Fitters reach the shoulder joint's screws and cables through a Ø91 opening in a robot's upper arm, and this lid closes it flush. The arm's face is curved to 600 mm radius about a line along the arm; a Ø112.8 recess has its ledge 4.5 mm below the crest, a soft sealing bead near its edge, and four M3 threads on Ø102 at 45°, 135°, 225° and 305° from the line across the arm. It carries no more than a hand's push, meets coolant splashes and wiping, comes off for service, and is needed 600 times a year.

The lid carries almost nothing but must follow a curved face, so I mould it in PC-ABS, which gives the curve without milling each piece.

It is Ø112 at the ledge, which leaves a 0.4 mm gap in the recess, and its edge has 2° of draft. The top takes the arm's 600 mm curve, so the lid is 4.5 mm thick on the crest and about 1.9 mm at the two sides. A shallow pocket 1.5 mm deep under the middle takes the crest down to 3 mm and avoids a thick centre that would sink as it cools. The flat ring outside the pocket bears on the ledge and presses the bead.

Countersunk M3 heads lie about 0.35 mm under the surface, so nothing catches a cloth. The holes follow the odd thread at 305°, so the curve can only be fitted the right way round.

CAD program (FreeCAD, mm):

```python
"""Shoulder cover."""

import FreeCAD as App
import Part
from FreeCAD import Vector
from math import cos, radians, sin, tan

UPPER_BACK_CROWN = 600
CLEAR = {2.5: 2.9, 3: 3.4, 4: 4.5, 5: 5.5, 6: 6.6}
SUNK_HEAD = 6.72  # ISO 10642 M3


def ring(pcd, angles):
    """Points on a bolt circle at these angles."""
    return [(pcd / 2 * cos(radians(a)), pcd / 2 * sin(radians(a))) for a in angles]


COVER_T = 4
COVER_POCKET = 1.5
ROUND_COVER_ANGLES = (45, 135, 225, 305)  # one screw is out of step, so that the crown lies only one way
COVER_R = 56
HOLE_R = 45.5
COVER_TOP = COVER_T + 0.5


def turned(points, at=Vector()):
    """The solid that (r, z) corners sweep about the z axis through a point."""
    corners = [Vector(r, 0, z) for r, z in points]
    profile = Part.Face(Part.makePolygon(corners + corners[:1]))
    return profile.revolve(Vector(), Vector(0, 0, 1), 360).translated(at)


def countersink(at, deep):
    """For an M3 countersunk screw whose head's face lies at this point."""
    r, head = CLEAR[3] / 2, SUNK_HEAD / 2
    return turned([(0, -deep), (r, -deep), (r, r - head), (head + 2.5, 2.5), (0, 2.5)], at)


def cover_screws():
    """Each screw's head, just under the cover's crowned face."""
    return [Vector(x, y, round(COVER_TOP - x * x / (2 * UPPER_BACK_CROWN) - 0.35, 1))
            for x, y in ring(102, ROUND_COVER_ANGLES)]


def cover_pocket():
    return turned([(0, 0), (HOLE_R - 1, 0), (HOLE_R - 3, COVER_POCKET), (0, COVER_POCKET)])


def crown(radius, top):
    """A round bar along y whose skin touches z = top from below, with its seam at the bottom."""
    bar = Part.makeCylinder(radius, 200)
    turn = App.Rotation(Vector(1, 0, 0), 90) * App.Rotation(Vector(0, 0, 1), -90)
    bar.Placement = App.Placement(Vector(0, 100, top - radius), turn)
    return bar


# z = 0 is the cover's ledge
height = COVER_TOP + 1
body = Part.makeCone(COVER_R, COVER_R - height * tan(radians(2)), height)
body = body.common(crown(UPPER_BACK_CROWN, COVER_TOP))

cover = body.cut([cover_pocket(), *[countersink(at, 6) for at in cover_screws()]])

result = cover.removeSplitter()
Part.show(result)
```
